A ducted fan on a light aircraft needs an inner wall for its air passage. The wall also ties the fan's motor to the outer cowls.

- Datum: the inlet plane, z running aft along the fan's axis.
- Fan tips: 198 mm radius, turning at 5,800 rpm between about z = 95 and 135 mm. A 2 mm tip gap is wanted.
- Cowl lips meet the wall at z = 0 and z = 490 mm, with a 200 mm inner radius.
- A 36 mm support tube passes through radially at z = 180 mm. A 25 mm cable tube passes through on the same side at z = 297 mm.
- Three 3 mm vanes, at 90°, 180° and 270° from those tubes, end on the wall between z = 205 and 290 mm.
- All neighbours are aluminium, and all but the fan are welded on.
- Keep it light. 20 a year.

A plain drum suits this passage: the bore is 400 mm from end to end, so it can be rolled from flat sheet. A spun or machined ring would cost more work and give nothing that the airflow uses.

The sheet is 5052-H32, which rolls and welds well. At 1.2 mm thick, a blank of about 1,260 x 490 mm weighs 2.0 kg; 2 mm sheet would weigh 3.3 kg. The thin wall need not stay round by itself, since the cowls, vanes and support tube hold it once they are welded on. The 2 mm tip gap must still be checked all round after welding.

Both holes are laser-cut in the flat. They are 36.3 and 25.3 mm across, just loose enough for the tubes to slide through and close enough to weld. The drum is closed with one straight seam, to be dressed flush inside where the blades pass.

CAD program (CadQuery, mm):

```python
"""Duct liner."""

import cadquery as cq

FAN_BAR = (36, 4)
STRUT = (25, 1.5)
ROOT_GAP = 0.15  # a hole's edge stands this far off the tube that it is welded to
DUCT_BORE = 200
DUCT_CREST = 180
DUCT_L = 490
LINER_T = 1.2
LOOM_TUBE_Z = 297
SPAR_HOLE, LOOM_TUBE_HOLE = FAN_BAR[0] + 2 * ROOT_GAP, STRUT[0] + 2 * ROOT_GAP
LINER_HOLES = [(DUCT_CREST, SPAR_HOLE), (LOOM_TUBE_Z, LOOM_TUBE_HOLE)]

part = cq.Workplane("XY").circle(DUCT_BORE + LINER_T).circle(DUCT_BORE).extrude(DUCT_L)
for z, d in LINER_HOLES:
    part = part.cut(
        cq.Workplane("YZ", origin=(DUCT_BORE, 0, z)).circle(d / 2).extrude(15, both=True)
    )

result = part
```
